This fitting carries a vacuum sensor on a panel and takes its tube. The panel is 1.5 to 12 mm thick with a 13 mm hole. A 1/2-20 UNF nut, 4.8 mm thick and 11/16 in across flats, clamps it. On the sensor side comes a 1/8-27 NPT stud, engaged by 6 mm.

On the other side a 4 mm tube is held by a slit collet and sealed by a 3.5 x 1.5 mm O-ring. From the collet's tip: heads 6.85 mm across at 2.3 mm, their backs sloped at 12°; a 5.9 mm stem; a 10 mm ring starting at 12 mm. The collet must stay in when empty, grip harder when the tube is pulled, and release when pressed in by 1 mm.

A 150 N side knock acts 49 mm from the panel. Pressure runs from vacuum to 10 bar, with oil mist. 20,000 a year.

Everything lies on one axis, so the fitting is turned from 11/16 in hex bar in free-cutting C360 brass. It then shares the nut's spanner size. It is 33.8 mm long: a 13.1 mm head with the pipe port, and a 20.7 mm shank.

The shank's bore is 6.25 mm. Inside it a 12° cone, from 7.35 down to 6.6 mm toward the mouth, closes the collet's heads when the tube is pulled. A step back to 6.25 mm ends the cone and keeps the empty collet in. Further in, the same 6.25 mm bore holds the O-ring. Round a 4 mm tube that leaves 1.125 mm for the 1.5 mm cord, a squeeze of about 20% once the tube has stretched the ring. The tube stops on a shoulder 16 mm deep, and a 3 mm passage leads on.

A relief behind the head, 10.8 mm across, lets the thread run out. The knock stresses it to about 62 MPa. Full thread starts 3.2 mm from the head, so the thinnest panel leaves 2.4 turns.

The model, in CadQuery:

```python
"""Adapter."""

from math import radians, tan
import cadquery as cq

INCH = 25.4
EDGE = 0.2
NPT_TAPER = 1 / 16
NPT_L = 8.2
PORT_H = 0.65
PORT_PITCH_D = 9.52
PORT_D = PORT_PITCH_D + PORT_H
UNF_D = INCH / 2
PASSAGE_D = 3
HEX_AF, HEX_CORNERS_D, HEX_BEVEL = INCH * 11 / 16, 19.7, 30
COLLAR_D, COLLAR_L, COLLAR_CHAMFER, HEAD_L, ADAPTER_L = 15.8, 3.8, 0.4, 13.1, 33.8
RELIEF_D, RELIEF_L, RELIEF_R, RUNOUT_L = 10.8, 2, 0.8, 1.2  # on the thinnest panel, 1.5, the nut holds by 2.4 turns
PORT_DRILL, PORT_DEPTH, DRILL_POINT = 8.2, 10, 118
FACE_D = HEX_AF - 2 * EDGE
BEVEL_L = (HEX_CORNERS_D - FACE_D) / 2 * tan(radians(HEX_BEVEL))
TUBE_BORE = 4.2
STEM_L = 12
STROKE = 1
BARB_D = 6.85
BARB_Z = 2.3
CONE, RAMP = 12, 30  # the cone closes the teeth on a pulled tube
CHAMBER_D, CATCH_D = 7.35, 6.6  # the cone ends at a step, which limits the bite and keeps the empty collet in
THROAT_D, THROAT_SINK, GLAND_DEPTH, SOCKET_SINK, TUBE_DEPTH = 6.25, 0.4, 14, 0.3, 16  # throat and gland are one bore
CONE_SLOPE, RAMP_SLOPE = (tan(radians(angle)) for angle in (CONE, RAMP))


def adapter_shank():
    """From the relief's fillet to the shank's end."""
    flank = (UNF_D - RELIEF_D) / 2
    return [(RELIEF_D / 2, HEAD_L + RELIEF_L), (UNF_D / 2, HEAD_L + RELIEF_L + RUNOUT_L),
            (UNF_D / 2, ADAPTER_L - flank * tan(radians(HEX_BEVEL))), (RELIEF_D / 2, ADAPTER_L)]


def adapter_head():
    """From the hex corners to the relief's fillet."""
    return [(HEX_CORNERS_D / 2, HEAD_L - BEVEL_L), (FACE_D / 2, HEAD_L), (RELIEF_D / 2 + RELIEF_R, HEAD_L)]


def adapter_collar():
    """From the port's face to the hex corners."""
    return [(COLLAR_D / 2 - COLLAR_CHAMFER, 0), (COLLAR_D / 2, COLLAR_CHAMFER), (COLLAR_D / 2, COLLAR_L),
            (HEX_CORNERS_D / 2, COLLAR_L + COLLAR_CHAMFER)]


def tube_port():
    """From the mouth through the throat, over the step and the collet's cone, and down into gland and tube socket."""
    catch_z, chamber_z = (ADAPTER_L + STROKE - STEM_L + BARB_Z + (BARB_D - d) / 2 / CONE_SLOPE for d in (CATCH_D, CHAMBER_D))
    r, gland_z = THROAT_D / 2, ADAPTER_L - GLAND_DEPTH
    return [(r + THROAT_SINK, ADAPTER_L), (r, ADAPTER_L - 2 * THROAT_SINK), (r, catch_z + CATCH_D / 2 - r),
            (CATCH_D / 2, catch_z), (CHAMBER_D / 2, chamber_z), (r, chamber_z - (CHAMBER_D / 2 - r) / RAMP_SLOPE), (r, gland_z),
            (TUBE_BORE / 2 + SOCKET_SINK, gland_z), (TUBE_BORE / 2, gland_z - SOCKET_SINK / RAMP_SLOPE)]


stop_z, point = ADAPTER_L - TUBE_DEPTH, tan(radians(DRILL_POINT / 2))
port = [(TUBE_BORE / 2, stop_z), (PASSAGE_D / 2, stop_z), (PASSAGE_D / 2, PORT_DEPTH + (PORT_DRILL - PASSAGE_D) / 2 / point),
        (PORT_DRILL / 2, PORT_DEPTH), (PORT_DRILL / 2, NPT_L), ((PORT_D - NPT_L * NPT_TAPER) / 2, NPT_L),
        (PORT_D / 2, EDGE), (PORT_D / 2 + EDGE, 0)]
turned = (
    cq.Workplane("XZ")
    .polyline(tube_port() + port + adapter_collar() + adapter_head())
    .tangentArcPoint((RELIEF_D / 2, HEAD_L + RELIEF_R), relative=False)
    .polyline(adapter_shank(), includeCurrent=True)
    .close()
    .revolve(360, (0, 0), (0, 1))
)

result = (
    cq.Workplane("XY")
    .transformed(rotate=(0, 0, 30))
    .polygon(6, HEX_AF, circumscribed=True)
    .extrude(ADAPTER_L)
    .intersect(turned)
)
```
